The front end of a 400 W servo motor bolts to the machine and holds the front bearing. Datum: mounting face z=0, +z toward the shaft end, +y up, mm.
- Machine: 60 square face; four M5 bolts (5.5 holes) on Ø70 at 45°; pilot Ø50 h7, 3 high.
- Bearing 15x35x11, front at z=−2.5; clamped behind by a Ø50 ring whose Ø3x1.2 peg sits at (0, −21).
- Three M2.5 screws on Ø42, at 90°, 210° and 330°, join that ring to a front cap: Ø47.3, seat z=−1.2, spigot Ø29.93.
- Housing tube from z=−12: bore Ø54 H7; outline four 37 wide flats on 60 square, waist Ø59.
- M3 bolts from behind at (14.5, 26) and every 90° round, tips z=−6; earth pin Ø2 at (9.5, −27.7), tip z=−9.5.
- 341 N across the bearing, 114 N along it; 3.82 N m of torque.
- 50,000 a year.

The bearing, pilot and housing register must share one axis, so a single piece carries all three. At 50,000 a year I die-cast it in A380 and turn the working faces.

A lip 1.3 thick, bored to 30, stops the bearing in front and takes the cap's spigot. The seat behind it is 10.8 deep for an 11 wide ring. The ring therefore stands 0.2 proud, and the clamp presses on it and not on the casting.

The register is Ø53.99 and 2 long. Pockets round the bearing boss, up to 4.5 from the mounting face, keep thick metal out of the casting. Bridges at least 6.4 wide cross them where the three screws and the peg need material.

The M3 holes are drilled 8.8 deep. That gives the bolts 6 of thread and leaves 3.2 of solid metal before the mounting face. The face, its holes and the pilot have their edges broken by 0.3, so no burr holds the motor off its plate.

The part in CadQuery (millimetres):

```python
"""Flange."""

from math import cos, radians, sin
import cadquery as cq

SQUARE, RIB, WAIST_D = 60, 37, 59
RELIEF_R, RIB_R = 3, 1.5
FRAME_AT = 12
REGISTER_FIT = 0.01
SPIGOT = 2
LEAD_IN = 0.4
STOCK = 0.5  # on cast faces that are machined
ROOT_R = 0.6  # in the inside corners of castings and mouldings
DRAFT_OUT = 1.5
DRAFT_IN = 3
BOND_PIN_D = 2
BOND_PIN_OUT = 2.5
BOND_PIN = (9.5, -27.7)
PLATE, PLATE_R = 6, 5
EDGE_BREAK = 0.3  # on the cut edges of the mounting face and the pilot
MOUNT_PCD, MOUNT_HOLE = 70, 5.5
PILOT_D, PILOT_H = 50, 3
RECESS_D, RECESS_AT = 47.6, 1.2
POCKET_RADII, POCKET_AT, BRIDGE = (20.5, 25.3), 4.5, 6.4  # coring round the bearing boss
RIB_CORE_D, RIB_CORE_H = 4, 8
FRONT_BEARING, FRONT_BEARING_AT = (15, 35, 11), 2.5  # 6202, sealed, clearance C3 for its tight fit on the shaft
RETAINER_AT = FRONT_BEARING_AT + FRONT_BEARING[2]
RETAINER_BORE = 30
RETAINER_ROOM = 50.4
RETAINER_PEG_H = 1.2
RETAINER_PEG_HOLE = 3.2
RETAINER_PEG_ANGLE = 270
RING_PROUD = 0.2  # the outer ring stands out of its seat, so that the retainer clamps it against the lip
CAP_PCD = 42
CAP_SCREWS = 3
M25_CLEAR = 2.9
STATOR_SEAT = 54
BOLT_OFFSET, BOLT_HEIGHT = 14.5, 26
TIE_THREAD = 7.8


def polar(radius, angle):
    return radius * cos(radians(angle)), radius * sin(radians(angle))


def pinwheel(offset):
    """Four places, one in an end of each rib."""
    return [(offset, BOLT_HEIGHT), (-BOLT_HEIGHT, offset), (-offset, -BOLT_HEIGHT), (BOLT_HEIGHT, -offset)]


MOUNT_HOLES = [polar(MOUNT_PCD / 2, 45 + 90 * k) for k in range(4)]
CAP_ANGLES = [90 + 360 / CAP_SCREWS * k for k in range(CAP_SCREWS)]
CAP_HOLES = [polar(CAP_PCD / 2, a) for a in CAP_ANGLES]
RETAINER_PEG = polar(CAP_PCD / 2, RETAINER_PEG_ANGLE)


def half_section(*points):
    """A sketch of (radius, z) corners, to revolve about Z."""
    return cq.Workplane("XZ").polyline(points).close()


def body_outline():
    """Four flats on a round waist; the reliefs between them give way to the mounting bolts."""
    return (
        cq.Sketch()
        .rect(SQUARE, RIB)
        .rect(RIB, SQUARE)
        .circle(WAIST_D / 2)
        .clean()
        .vertices("not (>X or <X or >Y or <Y)")
        .fillet(RELIEF_R)
        .reset()
        .vertices(">X or <X or >Y or <Y")
        .fillet(RIB_R)
        .reset()
    )


pilot, recess, bore, spigot = PILOT_D / 2, RECESS_D / 2, FRONT_BEARING[1] / 2, (STATOR_SEAT - REGISTER_FIT) / 2
lip, boss, end = RETAINER_BORE / 2, RING_PROUD - RETAINER_AT, -FRAME_AT - SPIGOT
back = end - STOCK

# The plate with its mounting holes, and the body behind it
plate = (
    cq.Workplane("XY", origin=(0, 0, -PLATE))
    .placeSketch(cq.Sketch().rect(SQUARE, SQUARE).vertices().fillet(PLATE_R).reset())
    .extrude(PLATE, taper=DRAFT_OUT)
    .faces(">Z")
    .edges()
    .chamfer(EDGE_BREAK)
    .faces(">Z")
    .workplane(origin=(0, 0, 0))
    .pushPoints(MOUNT_HOLES)
    .cskHole(MOUNT_HOLE, MOUNT_HOLE + 2 * EDGE_BREAK, 90)
)
body = (
    cq.Workplane("YX", origin=(0, 0, -PLATE))
    .placeSketch(body_outline())
    .extrude(FRAME_AT - PLATE, taper=DRAFT_OUT)
)

# Pilot, and the spigot for the frame
registers = half_section(
    (0, PILOT_H), (pilot - EDGE_BREAK, PILOT_H), (pilot, PILOT_H - EDGE_BREAK), (pilot, -PLATE),
    (spigot, -PLATE), (spigot, end + LEAD_IN), (spigot - LEAD_IN, end), (0, end),
).revolve(360, (0, 0, 0), (0, 1, 0))

# Recess and bearing seat, with the lip between them
seat = half_section(
    (0, PILOT_H), (recess + EDGE_BREAK, PILOT_H), (recess, PILOT_H - EDGE_BREAK), (recess, -RECESS_AT),
    (lip + 0.3, -RECESS_AT), (lip, -RECESS_AT - 0.3), (lip, -FRONT_BEARING_AT), (bore, -FRONT_BEARING_AT),
    (bore, boss + LEAD_IN), (bore + LEAD_IN, boss), (RETAINER_ROOM / 2, boss), (RETAINER_ROOM / 2, end), (0, end),
).revolve(360, (0, 0, 0), (0, 1, 0))

pocket_outline = (
    cq.Sketch()
    .circle(POCKET_RADII[1])
    .circle(POCKET_RADII[0], mode="s")
    .push([cq.Location((*polar(CAP_PCD / 2, a), 0), (0, 0, 1), a) for a in (*CAP_ANGLES, RETAINER_PEG_ANGLE)])
    .rect(2 * BRIDGE, BRIDGE, mode="s")
    .reset()
    .clean()
    .vertices()
    .fillet(1.5)
    .reset()
)
pockets = (
    cq.Workplane("XY", origin=(0, 0, back))
    .placeSketch(pocket_outline)
    .extrude(-POCKET_AT - back, taper=DRAFT_IN)
    .faces(">Z")
    .edges()
    .fillet(0.8)
)

# the ends of the ribs are cored
rib_cores = (
    cq.Workplane("XY", origin=(0, 0, -FRAME_AT - STOCK - ROOT_R))
    .pushPoints(pinwheel(-BOLT_OFFSET))
    .circle(RIB_CORE_D / 2)
    .extrude(RIB_CORE_H, taper=DRAFT_IN)
)

frame_face = cq.Workplane("XY", origin=(0, 0, -FRAME_AT))
# M3 for the tie bolts
tie_threads = frame_face.pushPoints(pinwheel(BOLT_OFFSET)).circle(3 / 2).extrude(TIE_THREAD)
tie_drills = frame_face.pushPoints(pinwheel(BOLT_OFFSET)).circle(2.5 / 2).extrude(TIE_THREAD + 1)
bond_pin = frame_face.pushPoints([BOND_PIN]).circle(BOND_PIN_D / 2).extrude(BOND_PIN_OUT + 0.5)
retainer_peg = (
    cq.Workplane("XY", origin=(0, 0, boss))
    .pushPoints([RETAINER_PEG])
    .circle(RETAINER_PEG_HOLE / 2)
    .extrude(RETAINER_PEG_H + 0.5)
)

flange = (
    plate.union(body)
    .union(registers)
    .cut(seat)
    .cut(pockets)
    .cut(rib_cores)
    .faces(">Z")
    .workplane(origin=(0, 0, 0))
    .pushPoints(CAP_HOLES)
    .hole(M25_CLEAR)
    .cut(tie_threads)
    .cut(tie_drills)
    .cut(bond_pin)
    .cut(retainer_peg)
)

result = flange
```
